Housing for the worm drive that swings a robot thumb; 200 a year, indoors, greased. Datum: swing axis = x.

- Frame: seat at y = -17.5; M3 screws at x = -3.8 and 6.6, 2.5 mm dowels at x = -9.8 and 1.4, all at z = -0.6.
- Shaft: two bearings, 12 x 4, flanges on outward faces at x = -11.4 and 14.2.
- Wheel: 18 mm, 6 wide, at x = 6.5. Its hood lands at z = -3.5, radius 10.5.
- Worm: 11.2 mm, along y at x = 6.5, z = -12.8; 125 N thrust; bush 4.5 mm. Motor face y = -15, M1.6 screws 4.5 above and below. Cap M13 x 0.5, inner face y = 6.7. Set screw M2, from the wheel's side.
- Thumb carrier: hub x = -8 to -1.2, with a flat 5.5 off axis and a corner at (-5.5, 9). Stop it at 5° and 112°. Outside, it sweeps past at radius 22.8.
- Encoder board: x = -16.5, turned 20° about the swing axis; two M1.6 screws at (y, z) = (-12.44, -0.91) and (-10.11, -7.3).

Worm and wheel must keep their 12.8 mm centre distance under 125 N of thrust, so one milled piece of 6061 holds both axes.

Two arms, each 3.2 mm thick, carry the shaft. Their 12 mm seats can be bored in one pass from one side, which keeps them in line. The back plate is 3 mm thick where the frame screws pull.

Below, a closed barrel surrounds the worm and keeps the grease in. It is bored from the cap's end to a wall 3 mm thick, which carries the bush on one side and the motor on the other; the motor's screw heads are sunk 1.7 into it. The barrel ends at y = 9.7, and its far corner is 22.4 from the swing axis, so the carrier passes with 0.4. A trough above it takes the wheel, and a 2.1 mm hole lets a key reach the worm's set screw.

A ledge between plate and hub, with its top at z = -8.5 and its nose at y = -4.8, meets the carrier at both stops.

The model, in CadQuery:

```python
"""Swing bracket. The worm's housing, with a trough for the wheel and two arms for the shaft."""

import math
import cadquery as cq

BUSH_D = 4.5
PIN_D = 2.5
PRESS = 0.02
PIN_HOLE = PIN_D - PRESS
CUTTER_R = 1.5
SWING_RANGE = (-13, 90)
OVERRUN = 2
HUB_R = 5.5
STOP_LUG = (2.7, 9)
MODULE = 0.8
WHEEL_TEETH = 20
WORM_D = 9.6
WORM_X = 6.5
WORM_Z = -(MODULE * WHEEL_TEETH + WORM_D) / 2
WORM_TILT = 20
BARREL, BARREL_R, BARREL_FLOOR, SUPPORT_FACE, SUPPORT_THREAD = (-15, 9.7), 7.4, -12, 6.7, (13, 0.5)  # the worm's housing, along y
WORM_FLOAT, WORM_BUSH_FLANGE = 0.03, 0.5
WORM_ENDS = (BARREL_FLOOR + WORM_BUSH_FLANGE + WORM_FLOAT / 2, SUPPORT_FACE - WORM_BUSH_FLANGE - WORM_FLOAT / 2)
WORM_HUB = (9, -7.8)
WHEEL_D = 18
WHEEL_ROOM_R, HOOD_RIM, HOOD_WALL = 9.4, -3.5, 1.1
BRACKET_BACK, BRACKET_PLATE, BRACKET_HIGH, BRACKET_ARMS = -17.5, -14.5, (-11, 2.8), [(-11.4, -8.2), (11, 14.2)]
SWING_BEARING_D = 12
BRACKET_SCREWS, BRACKET_DOWELS = [(-3.8, -0.6), (6.6, -0.6)], [(-9.8, -0.6), (1.4, -0.6)]
SWING_MOTOR_SCREWS = [(WORM_X, WORM_Z + 4.5), (WORM_X, WORM_Z - 4.5)]
ENCODER_SEAT = -16.5
ENCODER_SCREWS = [(-12, 3.4), (-12, -3.4)]
TAPPED = {"dowel": 4, "encoder": 4.2}  # depths of blind holes


def block(x, y, z):
    """A box from its (low, high) limits along each axis."""
    return (
        cq.Workplane("XY", origin=(x[0], y[0], z[0]))
        .box(x[1] - x[0], y[1] - y[0], z[1] - z[0], centered=False)
    )


def rods_x(points, d, x0, x1):
    """Cylinders along x, at points (y, z)."""
    return cq.Workplane("YZ", origin=(x0, 0, 0)).pushPoints(points).circle(d / 2).extrude(x1 - x0)


def rods_y(points, d, y0, y1):
    """Cylinders along y, at points (x, z)."""
    return cq.Workplane("XZ", origin=(0, y1, 0)).pushPoints(points).circle(d / 2).extrude(y1 - y0)


def bent(point, degrees):
    """A point (y, z) turned about the swing axis, from z toward y."""
    (y, z), angle = point, math.radians(degrees)
    return y * math.cos(angle) + z * math.sin(angle), z * math.cos(angle) - y * math.sin(angle)


def polar(r, angle, centre=(0, 0)):
    return centre[0] + r * math.cos(angle), centre[1] + r * math.sin(angle)


def arm(x0, x1):
    """A boss round the shaft, running into the plate through a hollow."""
    hollow, hollow_r, toe = (-9.4, high + 1.6), 1.6, (-4, low)
    # directions from the shaft to where the straight edges touch the boss
    start = math.atan2(-toe[1], -toe[0]) - math.acos(-boss / math.hypot(*toe))
    end = math.atan2(hollow[1], hollow[0]) - math.acos((boss + hollow_r) / math.hypot(*hollow))
    return (
        cq.Workplane("YZ", origin=(x0, 0, 0))
        .moveTo(*polar(boss, start))
        .threePointArc(polar(boss, (start + end) / 2), polar(boss, end))
        .lineTo(*polar(-hollow_r, end, hollow))
        .threePointArc(polar(-hollow_r, (end + math.pi / 2) / 2, hollow), (hollow[0], high))
        .lineTo(BRACKET_PLATE, high)
        .lineTo(BRACKET_PLATE, low)
        .lineTo(*toe)
        .close()
        .extrude(x1 - x0)
    )


def stop_ledge(x0, x1):
    """Across the swing axis: the carrier's arm meets its nose when swung in, the carrier's lug its top when swung out."""
    inward, outward = (WORM_TILT + end + past for end, past in zip(SWING_RANGE, (-OVERRUN, OVERRUN)))
    top = round(bent((-HUB_R, STOP_LUG[1]), -outward)[1], 2)
    nose = round(-HUB_R / math.cos(math.radians(inward)) - top * math.tan(math.radians(inward)), 2)
    return block((x0, x1), (BRACKET_PLATE, nose), (BRACKET_HIGH[0], top))


ENCODER_HOLES = [bent(point, -WORM_TILT) for point in ENCODER_SCREWS]
WORM_SET_SCREW = (WORM_ENDS[0] + WORM_HUB[1]) / 2

(rear, rear_end), (front, front_end) = BRACKET_ARMS
(low, high), (thread_d, pitch), axis = BRACKET_HIGH, SUPPORT_THREAD, [(WORM_X, WORM_Z)]
boss, side, roof = SWING_BEARING_D / 2 + 1.6, WORM_X - BARREL_R, WORM_Z + thread_d / 2 + 0.3

barrel = (
    block((side, front_end), BARREL, (WORM_Z - BARREL_R, HOOD_RIM))
    .edges("|Y and <Z")
    .fillet(BARREL_R)
)
trough = block((side + HOOD_WALL, front), (-WHEEL_D / 2, WHEEL_D / 2), (roof + 0.3, HOOD_RIM)).edges("|Z").fillet(CUTTER_R)
deep_trough = block((side + HOOD_WALL, front), (-7.3, 7.3), (roof - 1.8, HOOD_RIM)).edges("|Z").fillet(CUTTER_R)
set_screw = (
    cq.Workplane("XY", origin=(WORM_X, WORM_SET_SCREW, WORM_Z))
    .circle(2.1 / 2)
    .extrude(HOOD_RIM - WORM_Z)
)

bracket = (
    block((ENCODER_SEAT, front_end), (BRACKET_BACK, BRACKET_PLATE), (low, high))
    .union(block((ENCODER_SEAT, rear), (BRACKET_PLATE, -8), (low, 1.4)))
    .union(arm(rear, rear_end))
    .union(arm(front, front_end))
    .union(stop_ledge(rear_end, side))
    .union(barrel)
    .union(block((side, front_end), (0, WHEEL_ROOM_R + HOOD_WALL), (roof, HOOD_RIM)))
    .cut(block((-20, 20), (-20, BARREL[0]), (-25, roof)))
    .cut(trough)
    .cut(deep_trough)
    .cut(rods_x([(0, 0)], SWING_BEARING_D, rear, front_end))
    .cut(rods_x(ENCODER_HOLES, 1.6, ENCODER_SEAT, ENCODER_SEAT + TAPPED["encoder"]))
    .cut(rods_y(axis, thread_d - pitch, BARREL_FLOOR, BARREL[1]))
    .cut(rods_y(axis, thread_d, SUPPORT_FACE - 1, BARREL[1]))
    .cut(rods_y(axis, BUSH_D, BARREL[0], BARREL_FLOOR))
    .cut(rods_y(SWING_MOTOR_SCREWS, 1.8, BARREL[0], BARREL_FLOOR))
    .cut(rods_y(SWING_MOTOR_SCREWS, 3.2, BARREL_FLOOR - 1.7, BARREL_FLOOR))
    .cut(set_screw)  # the worm's set screw goes in here
    .cut(rods_y(BRACKET_SCREWS, 3.2, BRACKET_BACK, BRACKET_PLATE))
    .cut(rods_y(BRACKET_DOWELS, PIN_HOLE, BRACKET_BACK, BRACKET_BACK + TAPPED["dowel"]))
)

result = bracket
```
